Beside the rear wheel of a tracked robot, this part stops the rubber belt from walking sideways off its track, and it has to come away quickly when the belt is changed. The belt's side is flush with the outer face of an 8 mm side plate. At the upper places the belt lies 5.5 to 12.5 mm beyond the plate's edge; at the lower ones 22 to 29 mm, with the floor 42 mm from the edge. An M5 thread in the plate sits 5.5 mm inside the edge at each place. Measured along the edge, it is 55 mm from the rear wheel's axis at the upper places and 66 mm at the lower ones; the axis lies 34.5 mm inside the upper edge and 18 mm inside the lower. This wheel, the idler, carries a 110 mm disc on each side, which turns 2 to 8 mm outside the plate's face. To slacken the belt, the wheel slides 20 mm toward the ears. Turning on the spot pushes the belt outward with about 100 N, a quarter of 60 kg at a friction of 0.7. One part should serve all eight places on a robot, in mud and grit, which makes 480 a year.

One shape has to suit both belt heights, and the lower one decides its length. The ear reaches 34 mm past the plate's edge, 5 mm beyond the belt there, and still clears the floor by 8 mm.

It is milled from 6061 and anodised. The foot is 5 mm thick. Above 2 mm from the edge the inner face is cut back by 1 mm, so a belt that runs true doesn't rub. The remaining 4 mm blade, 30 mm wide, sees 100 N × 23.5 mm / 80 mm³ = 29 MPa, well within the alloy. The outer corners are rounded to 11 mm.

The bolt slot is open at the foot's end, so the ear pulls out with its bolt only eased. A lip 16 mm long and 2 mm deep rests on the plate's edge. Without it, a single bolt would let the ear turn.

With the threads 55 and 66 mm from the wheel's axis, the ear fouls the idler's disc. It comes within 52.3 mm of the wheel's axis at the upper places and 54.1 mm at the lower ones, where the disc reaches 55 mm, so they overlap by 2.7 and 0.9 mm. With the ears pulled, their bolts are still in the disc's way, as the 20 mm slide brings the wheel's axis within 48 mm of them. The inner bolts can't come out: they are 15.5 mm long with the head, and the hull stands 13 mm from the plate. Moving the threads by 6 mm would clear the ears but not the bolts, which would still be within 54 mm of the slid axis. So the plates' designer is asked to move all eight threads further along the edge, away from the wheel: the lower ones by 14 mm, to 80 mm from the axis, and the upper ones by 50 mm, to 105 mm, past an 18 mm hull spacer that stands 85 mm from it. This leaves at least 12 mm between ear and disc, and 1.7 mm between disc and bolt head once the wheel has slid. The edge is straight at the new places and the belt lies as far from it, so the ear keeps its shape. It can be fitted only once the threads have moved.

The model, in build123d:

```python
"""Belt ear. z = 0 is the plate's face and y = 0 its edge. With its bolt eased it pulls out, to free the belt and the idler's disc."""

from build123d import *

CLEAR = {2: 2.4, 3: 3.4, 4: 4.5, 5: 5.5, 6: 6.6, 8: 9}
EAR_W = 30
EAR_H = 34
EAR_CORNER = 11
EAR_T = 5
EAR_GAP = 1
EAR_BOLT = (0, -5.5)  # from the plate's edge
CUT = Mode.SUBTRACT


def block(x0, x1, y0, y1, z0, z1, corner=0, mode=Mode.ADD, plane=Plane.XY):
    with BuildSketch(plane.offset(z0)) as outline:
        with Locations(((x0 + x1) / 2, (y0 + y1) / 2)):
            RectangleRounded(x1 - x0, y1 - y0, corner) if corner else Rectangle(x1 - x0, y1 - y0)
    extrude(outline.sketch, amount=z1 - z0, mode=mode)


with BuildPart() as ear:
    with BuildSketch() as outline:
        Polygon((-8, -11), (8, -11), (EAR_W / 2, 0), (EAR_W / 2, EAR_H), (-EAR_W / 2, EAR_H), (-EAR_W / 2, 0), align=None)
        fillet(outline.vertices().group_by(Axis.Y)[-1], EAR_CORNER)
        SlotCenterPoint((0, -12), EAR_BOLT, CLEAR[5], mode=CUT)
    extrude(amount=EAR_T)
    block(-EAR_W, EAR_W, 2, EAR_H, 0, EAR_GAP, mode=CUT)
    block(-8, 8, 0, 2, -2, 0)  # a lip on the plate's edge keeps it upright

result = ear.part
```
